Under a vacuum pump's base, house mains and low-voltage connectors, the two circuits apart.

Datum: pump axis and the base's underside; seen from below, x right, y forward.

- Base: closes the top from radius 87.5 to 169 mm; reaches 80 °C. M5 threads at x −38, y 97 and 132.
- Mains side: 230 V, with an earth screw at x −52, y 102, hanging 8.2 mm down.
- Low-voltage side: 24 V valves and a probe.
- Facing forward: mains socket (18.6 mm body, 28 mm square flange, four M3 on a 21 mm square) and an M16 × 1 socket.
- Glands, M12 × 1.5 with 6 mm threads and 14 mm hexagons: heater cable left, probe front, two valve cables right.
- Underneath: an M4 clip for the probe cable.
- A 13 mm screw head at x −41, y 154 must drop out.
- Depth: 40 mm at most, above a connector flange.
- 400 yearly.

Since the base closes the top, the box can be one block with two pockets open upward. It is milled from aluminium 6061-T6 and black anodised, which needs no mould for 400 a year.

- **Rooms:** 32 × 41 mm for the mains and 45 × 41 mm for low voltage, where three cables enter. Both are 34 mm deep. A 4 mm floor makes 38 mm, 2 mm clear of the connector flange.
- **Partition:** 12 mm thick, so both M5 screws run inside it with 3.25 mm of metal on each side. The clip's M4 thread sits in its underside.
- **Walls:** 6 mm, which gives each gland 6 / 1.5 = 4 turns of thread.
- **Corners:** the rooms' 6.5 mm radius admits a 12 mm cutter. It also thickens the wall locally, so the openings are bored 11 mm deep.
- **Front:** the mains socket sits at x −63 and the probe gland at −24. The screw head drops between them, 2.7 mm clear of the gland.
- **Earth:** the earth screw bonds only the base, and anodising all over both parts would insulate the box from it, so a loose mains core could make the box live. An 11 mm circle round the M5 hole at y 97 is therefore masked on the underside before anodising. A 10 mm toothed washer bites into the bare metal there; its teeth are on the inside, where the 8.5 mm screw head presses on them. The screw carries the bond up into the base, so its M5 thread there must be bare too, which is asked of the base's designer.

CAD program (build123d, mm):

```python
"""Socket box. x and z = 0 are as in the brief, with z up; y = 0 is the front face, 141 mm from the pump axis, and y runs back toward the axis."""

from build123d import *

DOWN = (Align.CENTER, Align.CENTER, Align.MAX)
PITCH = {3: 0.5, 4: 0.7, 5: 0.8, 6: 1, 8: 1.25, 16: 2}
CLEAR = {3: 3.4, 4: 4.5, 5: 5.5, 6: 6.6, 8: 9, 16: 17}


def above(points, z):
    return [Pos(x, y, z) for x, y in points]


def below(points, z):
    return [Pos(x, y, z) * Rot(180, 0, 0) for x, y in points]


CASE_XS = (-82, 19)
CASE_L = 53
CASE_H = 38
CASE_WALL = 6
CASE_CORNER = 3
CASE_BORED = 11
PARTITION_X = -38
ROOM_XS = [(CASE_XS[0] + CASE_WALL, PARTITION_X - CASE_WALL), (PARTITION_X + CASE_WALL, CASE_XS[1] - CASE_WALL)]
ROOM_L, ROOM_H, ROOM_CORNER, CASE_BOLTS = CASE_L - 2 * CASE_WALL, CASE_H - 4, 6.5, [(PARTITION_X, y) for y in (9, CASE_L - 9)]
SOCKET_X, SOCKET_DROP, SOCKET_HOLE, SOCKET_BOLTS = -63, 21, 19, [(x, y) for x in (-10.5, 10.5) for y in (-10.5, 10.5)]
SMALL_X = 1
SMALL_D = 16
ENTRY_D = 12
SOCKET_FACE, SMALL_FACE = (Pos(x, 0, -SOCKET_DROP) * Rot(90, 0, 0) for x in (SOCKET_X, SMALL_X))
ENTRIES = [Pos(CASE_XS[0], 18, -SOCKET_DROP) * Rot(0, -90, 0), Pos(-24, 0, -13) * Rot(90, 0, 0),  # glands for the heater, the probe and the two valves
           *[Pos(CASE_XS[1], y, z) * Rot(0, 90, 0) for y, z in ((39, -13), (24, -27))]]
PROBE_CLIP, CLIP_TAP = below([(PARTITION_X, CASE_L / 2)], -CASE_H), (4, 10)


def hole(places, d, depth):
    with Locations(*places):
        Cylinder(d / 2, depth, align=DOWN, mode=Mode.SUBTRACT)


def core_depth(d, depth):
    return depth + 3 * PITCH[d]


def tapped(places, d, depth):
    hole(places, d, depth)
    hole(places, d - PITCH[d], core_depth(d, depth))


with BuildPart() as part:
    for (left, right), deep, corner, h, mode in [(CASE_XS, CASE_L, CASE_CORNER, CASE_H, Mode.ADD), *[(xs, ROOM_L, ROOM_CORNER, ROOM_H, Mode.SUBTRACT) for xs in ROOM_XS]]:
        with BuildSketch(), Locations(((left + right) / 2, CASE_L / 2)):
            RectangleRounded(right - left, deep, corner)
        extrude(amount=-h, mode=mode)
    hole(above(CASE_BOLTS, 0), CLEAR[5], CASE_H)  # the second earths the box: 11 mm round it is masked on the underside before anodising
    hole([SOCKET_FACE], SOCKET_HOLE, CASE_BORED)
    hole([SOCKET_FACE * p for p in above(SOCKET_BOLTS, 0)], 3, CASE_BORED)
    hole([SMALL_FACE], SMALL_D, CASE_BORED)
    hole(ENTRIES, ENTRY_D, CASE_BORED)
    tapped(PROBE_CLIP, *CLIP_TAP)

result = part.part
```
